Our centrifuge's thin key film needs a stiff part behind it that also holds the key board and a display pane. Positions (u, v) are in mm from the middle of the film's lower edge, depths from its face.

- Film: 462 × 78, 0.254 thick, bonded on.
- Front cover: seat 3.4 deep in a 464 wide recess, open behind for u ±227, v 3 to 66.
- Keys: round 11 at u −210, −160, v 16, 31.5, 47; 15 × 15 at u −105 to 21 every 18, v 12.5, and at u 187, 206, v 13, 32; 15 × 9 at u 46, 65, 84, v 9 to 46.5 every 12.5; 15 × 22 at (104, 15.5).
- Lamp spots, 4 across: u −201, v 8.25 to 47 every 7.75; u −81, −27, 9, v 24.5.
- Pane: 160 × 43 × 1 at (−45, 43.5), over 155 × 31 display glass.
- Display header: four pins beside the glass, at u −126, v 37.2 to 44.8. They stick out toward the film from a board 5.3 deep.
- Key board: 444 × 58, 1.6 thick, v 4 to 62, front 9.4 deep, held from behind by 2.9 × 9.5 tapping screws. Its holes will follow yours.

Keys take 5.5 N. 2,500 a year.

The carrier fills the space between the cover's seat and the film, so its plate is 3.4 − 0.254 = about 3.15 mm thick. With 31 key openings, a stepped window and screw bosses in one piece, it is injection-moulded in ABS V0. Straight sides would drag on the mould, so the outline, the openings, the pane's pocket and the plate's screw holes have 1° of draft, and the bosses 0.6°. The openings, pocket and holes widen toward the film, by less than 0.06 mm a side; the sizes below are those at the narrow end. The key openings' cores can't all pull out backward, because the boss at (−42, 22) stands 0.4 mm over the corners of two of them. In each screw hole the front pin meets the boss's own pin at the plate's back.

Each key opening is 0.5 mm larger than its key all round, so the film can flex at the key's edge. The lamp holes are 3 mm, smaller than their 4 mm spots, so the spot's edge stays backed.

The display opening is 156 × 32 mm, which lets the glass in with 0.5 mm to spare on each side. A pocket 1 mm deep round it takes the pane, so pane and plate give the film one level surface to bond to.

Ten bosses, 6 mm across, hold the board at its 9.4 mm depth. They stand among the keys, because a board held only at its rim would give under a 5.5 N press. Their screw holes run on into the plate for more thread, and the film covers them.

The part in CadQuery (millimetres):

```python
"""Key carrier."""

from math import radians, sin
import cadquery as cq

DRAFT = 1
PANEL_W = 462
PANEL_H = 78
FILM_T = 0.254
PANEL_SEAT = 3.4
BEZEL_T = PANEL_SEAT - FILM_T
FLARE = PANEL_SEAT * sin(radians(DRAFT))  # an opening's draft, per side, from the plate's back to the film's face
KEYS = [  # u, v, width, height
    *[(u, v, 11, 11) for u in (-210, -160) for v in (47, 31.5, 16)],
    *[(-105 + 18 * k, 12.5, 15, 15) for k in range(8)],
    *[(u, 46.5 - 12.5 * k, 15, 9) for k in range(4) for u in (46, 65, 84)],
    (104, 15.5, 15, 22),
    *[(u, v, 15, 15) for v in (32, 13) for u in (187, 206)]]
LAMPS = [(-201, 47 - 7.75 * k) for k in range(6)] + [(u, 24.5) for u in (-81, -27, 9)]
DISPLAY_AT = (-45, 43.5)
DISPLAY_GLASS = (155, 31)
DISPLAY_PANE = (160, 43, 1)
DISPLAY_PINS = (-126, 41)
KEY_BOARD_DEPTH = 9.4
KEY_SCREWS = [(-183, 12), (-183, 55), (-132, 12), (-132, 55), (-42, 22), (33.5, 15), (104, 50), (124, 12), (168, 22), (214, 52)]


def boss(d, hole, z0, z1):
    """A cored boss that stands on z0 and widens toward its root at z1."""
    lean = (z1 - z0) * sin(radians(0.6))
    return (
        cq.Workplane("XZ")
        .polyline([(hole / 2, z0), (d / 2, z0), (d / 2 + lean, z1), (hole / 2 - lean, z1)])
        .close()
        .revolve(360, (0, 0, 0), (0, 1, 0))
    )


def key_opening(u, v, w, h):
    """The opening for a key, wider than the key by 0.5 all round."""
    opening = cq.Workplane("XY", origin=(u, v, 0))
    if w == h == 11:
        return opening.circle(w / 2 + 0.5 + FLARE).extrude(back, taper=DRAFT)
    # the key's corners have a radius of 1.6
    return opening.rect(w - 2 * 1.6, h - 2 * 1.6).offset2D(1.6 + 0.5 + FLARE).extrude(back, taper=DRAFT)


back = -PANEL_SEAT
carrier = (
    cq.Workplane("XY", origin=(0, 0, back))
    .rect(PANEL_W, PANEL_H, centered=(True, False))
    .extrude(BEZEL_T, taper=DRAFT)
)
for key in KEYS:
    carrier = carrier.cut(key_opening(*key))  # wider than each key, so that the film flexes

carrier = (
    carrier.copyWorkplane(cq.Workplane("XY"))
    .pushPoints(LAMPS)
    .circle(1.5 + FLARE)
    .cutBlind(back, taper=DRAFT)
    .moveTo(*DISPLAY_AT)
    .rect(DISPLAY_GLASS[0] + 1 + 2 * FLARE, DISPLAY_GLASS[1] + 1 + 2 * FLARE)
    .cutBlind(back, taper=DRAFT)
    .moveTo(*DISPLAY_AT)
    .rect(DISPLAY_PANE[0] + 0.45, DISPLAY_PANE[1] + 0.45)  # leaves the pane 0.2 a side at the pocket's floor
    .cutBlind(-(DISPLAY_PANE[2] + FILM_T), taper=DRAFT)
    .moveTo(DISPLAY_PINS[0] + 1, DISPLAY_PINS[1])
    .rect(6 + 2 * FLARE, 14 + 2 * FLARE)
    .cutBlind(back, taper=DRAFT)  # room for the header's pins
    .pushPoints(KEY_SCREWS)
    .circle(2.3 / 2 + FLARE)
    .cutBlind(back, taper=DRAFT)
)

key_boss = boss(6, 2.4, -KEY_BOARD_DEPTH, back).val()
bosses = cq.Workplane("XY").pushPoints(KEY_SCREWS).eachpoint(lambda loc: key_boss.moved(loc))

result = carrier.union(bosses)
```
